A spring lifts a measuring pin against a turning shaft, and an air cylinder draws it back. This arm links them to an upright slide. Datum: the slide's screw axis, on its top face; x right, y rear, in mm.

- Slide: end 11 wide, from y -3 to 3.5, with an M3 thread at the datum. The arm must not twist on it.
- Measuring pin: 4.02 mm shank, 7 long, pressed in from above at (0, -7).
- Spring: 4.5 across, pushes up from below round a 3 mm steel rod that the arm holds at (1.5, 20.5).
- Cylinder: 6 mm rod with an M5 end, at (8.5, 39). It must pass without touching, and pulls down only through a flange nut, 11.8 across, on top.
- A second arm moves on the other side of x -6.5.
- The pin presses with 1.5 N. In a jam the cylinder pulls 51 N.
- Keep it light. Five a year.

The pin, spring and cylinder lie almost in a row, so the arm is a narrow lever, 12 mm wide, that bends right towards the cylinder. On the left it stays 0.5 mm inside its limit.

It is 10 mm thick, which gives the pin's 7 mm shank and the spring rod a long grip. The rod's hole is reamed to 2.98 mm. Around the cylinder's 6 mm rod the hole is 7 mm, so there is 0.5 mm of air all round: the cylinder can't push the arm sideways and spoil the reading.

A groove 1 mm deep and 6.54 mm wide sits over the slide's 6.5 mm end. It stops the arm from twisting, which a single M3 screw couldn't do alone.

Aluminium 6061 keeps the weight down, since the spring has to lift it. It is strong enough: in a jam, 51 N x 35.5 mm at the slide's edge gives 1,810 / (12 x 9² / 6) = 11 MPa. The outline is milled from plate.

The part in FreeCAD (millimetres):

```python
"""Right arm. The brief's datum is at (6.5, -1, 1) here; z = 0 is the arm's underside."""

import FreeCAD as App
import Part
from FreeCAD import Vector

UP = Vector(0, 0, 1)
CLEAR = {2.5: 2.9, 3: 3.4, 4: 4.5, 5: 5.5, 6: 6.6, 8: 9}
COUNTERBORE = {3: 6, 4: 8, 5: 9.5, 6: 11, 8: 14}
DOWEL_TIGHT = 0.02
AXIS_Y = 58
GUIDE_Y = 66
GUIDE_W = 56
CHANNEL_DEPTH = 8.5
CARRIAGE_H = 6
BAR_FRONT = -4
BAR_BACK = CHANNEL_DEPTH - CARRIAGE_H
BAR_SEAT = 1
ARM_T = 10
ARM_W = 12
ARM_SCREW_Y = -1
HOOK_HOLE = 7
PIN_X = 6.5
PIN_SHANK = 4
SPRING_AT = (8, 19.5)
SPRING_ROD_D = 3
CYLINDER_AT = (15, 38)


def both(size):
    return (-size / 2, size / 2)


def block(x, y, z):
    return Part.makeBox(x[1] - x[0], y[1] - y[0], z[1] - z[0], Vector(x[0], y[0], z[0]))


def drilled(d, depth, point):
    return Part.makeCylinder(d / 2, depth, point, -UP)


def counterbored(size, through, point, sink=None):
    sink = sink or size + 0.5
    return drilled(COUNTERBORE[size], sink, point).fuse(drilled(CLEAR[size], through, point))


def press_hole(d, depth, point):
    """Reamed under size, so that they grip bought m6 pins of this diameter."""
    return drilled(d - DOWEL_TIGHT, depth, point)


def upright_edges(shape, low, high):
    """The edges along z whose y lies between low and high."""
    return [e for e in shape.Edges if e.BoundBox.ZLength > ARM_T / 2 and low < e.CenterOfMass.y < high]


side = 1

knee = (side * PIN_X, 12)
rod_end = (side * CYLINDER_AT[0], CYLINDER_AT[1])
pin = (side * PIN_X, AXIS_Y - GUIDE_Y)

outline = [
    Vector(pin[0] - ARM_W / 2, pin[1] - 5, 0),
    Vector(pin[0] + ARM_W / 2, pin[1] - 5, 0),
    Vector(knee[0] + ARM_W / 2, knee[1], 0),
    Vector(rod_end[0] + ARM_W / 2, rod_end[1] - 5, 0),
    Vector(rod_end[0] + ARM_W / 2, rod_end[1] + 6, 0),
    Vector(rod_end[0] - ARM_W / 2, rod_end[1] + 6, 0),
    Vector(rod_end[0] - ARM_W / 2, rod_end[1] - 5, 0),
    Vector(knee[0] - ARM_W / 2, knee[1], 0),
]
lever = Part.Face(Part.makePolygon(outline + outline[:1])).extrude(UP * ARM_T)
lever = lever.makeFillet(6, upright_edges(lever, 0, rod_end[1]))
lever = lever.makeFillet(4, upright_edges(lever, rod_end[1], rod_end[1] + 10))

lever = lever.cut(drilled(PIN_SHANK, ARM_T, Vector(pin[0], pin[1], ARM_T)))
lever = lever.cut(block(both(GUIDE_W), (BAR_FRONT - 0.02, BAR_BACK + 0.02), (0, BAR_SEAT)))
lever = lever.cut(counterbored(3, ARM_T, Vector(side * PIN_X, ARM_SCREW_Y, ARM_T)))
lever = lever.cut(press_hole(SPRING_ROD_D, ARM_T, Vector(side * SPRING_AT[0], SPRING_AT[1], ARM_T)))
lever = lever.cut(drilled(HOOK_HOLE, ARM_T, Vector(rod_end[0], rod_end[1], ARM_T)))

result = lever.removeSplitter()
Part.show(result)
```
